A vehicle's wheel unit steers under a fixed toothed ring. This part, under the ring's rear, ends the travel both ways and trips two proximity switches. Angles count from straight ahead, radii from the steering axis, heights from the ring's underside.

- Ring: M6 threads at radius 120, at 171° and 189°; holes for 6 × 16 dowels at radius 120, at 177° and 183°, each dowel half in the ring.
- Turning plate: disc of radius 110, top 7 mm below the ring. Its radial stop faces stand at ±20°, from radius 110 to 131.5, with 3 mm corner radii.
- Switches on the plate: faces at radius 131.5, at ±24°, 3.5 to 10 mm below the ring; they see steel within 3 mm.
- Switching at 141° of steering, hard stop at 145°.
- Worst load: 1,230 N m about the steering axis.
- Greasy, damp surroundings; 300 a year.

The stop angle fixes the length: 180 − 20 − 145 leaves 15° on each side of the middle. The same ends pass the switches at 165 − 24 = 141°.

Radii of 112 and 130 mm leave 2 mm to the plate's disc and 1.5 mm to the switches, inside their 3 mm range. At 12 mm thick, the block reaches 5 mm below the plate's top.

At the stop it takes 1,230 / 0.121 = 10.2 kN. Between the 2.5 mm corner radii, 13 × 5 mm touches, so the pressure is about 156 MPa. C45 bears that unhardened. Two dowels take the shear at about 180 MPa on average. They sit in tight blind holes 8.5 mm deep from above, so they stay with the block.

Two M6 screws hold it up, their heads sunk 6 mm. The shape is a plain sector, milled from flat bar.

The model, in build123d:

```python
"""Stop block. Its origin is on the steering axis, level with the block's underside, 12 mm below the ring's; +x is straight ahead."""

import math
from build123d import *

CLEAR = {3: 3.4, 4: 4.5, 5: 5.5, 6: 6.6, 8: 9}
COUNTERBORE = {6: 11, 8: 15}
DOWEL_D, DOWEL_L, DOWEL_HOLE = 6, 16, 10
DOWEL_TIGHT, DOWEL_FREE = DOWEL_D - 0.03, DOWEL_D + 0.02  # reamed in the piece that keeps the dowel, and in the piece that is lifted off
BLOCK_R, BLOCK_HALF, BLOCK_T = (112, 130), 15, 12
BLOCK_SCREW_R = 120
BLOCK_SCREW_ANGLE = 9
BLOCK_DOWEL_ANGLE = 3
DOWN = (Align.CENTER, Align.CENTER, Align.MAX)


def polar(r, angle):
    return r * math.cos(math.radians(angle)), r * math.sin(math.radians(angle))


def hole(d, depth, lead=0):
    """A hole down from the present locations."""
    Cylinder(d / 2, depth, align=DOWN, mode=Mode.SUBTRACT)
    if lead:
        Cone(d / 2, d / 2 + lead, lead, align=DOWN, mode=Mode.SUBTRACT)


def pilot_drill(d):
    """The stock drill that goes before a reamer."""
    return round(d - 0.22, 1)


def dowel_hole(d=DOWEL_FREE, depth=DOWEL_HOLE):
    hole(pilot_drill(d), depth + 1)
    hole(d, depth, 0.3)


def on(points, z, flip=False):
    """Locations on a level face; flip for one that looks down."""
    return Locations(*[Pos(x, y, z) * Rot(180 * flip, 0, 0) for x, y in points])


BLOCK_SCREWS = [polar(BLOCK_SCREW_R, 180 + side * BLOCK_SCREW_ANGLE) for side in (-1, 1)]
BLOCK_DOWELS = [polar(BLOCK_SCREW_R, 180 + side * BLOCK_DOWEL_ANGLE) for side in (-1, 1)]


def sector(radii, first, last, corner):
    with BuildSketch() as sketch:
        Circle(radii[1])
        Circle(radii[0], mode=Mode.SUBTRACT)
        Polygon((0, 0), polar(2 * radii[1], first), polar(2 * radii[1], last), align=None, mode=Mode.INTERSECT)
        fillet([v for v in sketch.vertices() if abs(v.Y) > 1], corner)
    return sketch.sketch


def block_outline():
    return sector(BLOCK_R, 180 - BLOCK_HALF, 180 + BLOCK_HALF, 2.5)


with BuildPart() as block:
    extrude(block_outline(), BLOCK_T)
    with on(BLOCK_SCREWS, 0, True):
        hole(CLEAR[6], BLOCK_T)
        hole(COUNTERBORE[6], 6)
    with on(BLOCK_DOWELS, BLOCK_T):
        dowel_hole(DOWEL_TIGHT, DOWEL_L / 2 + 0.5)

result = block.part
```
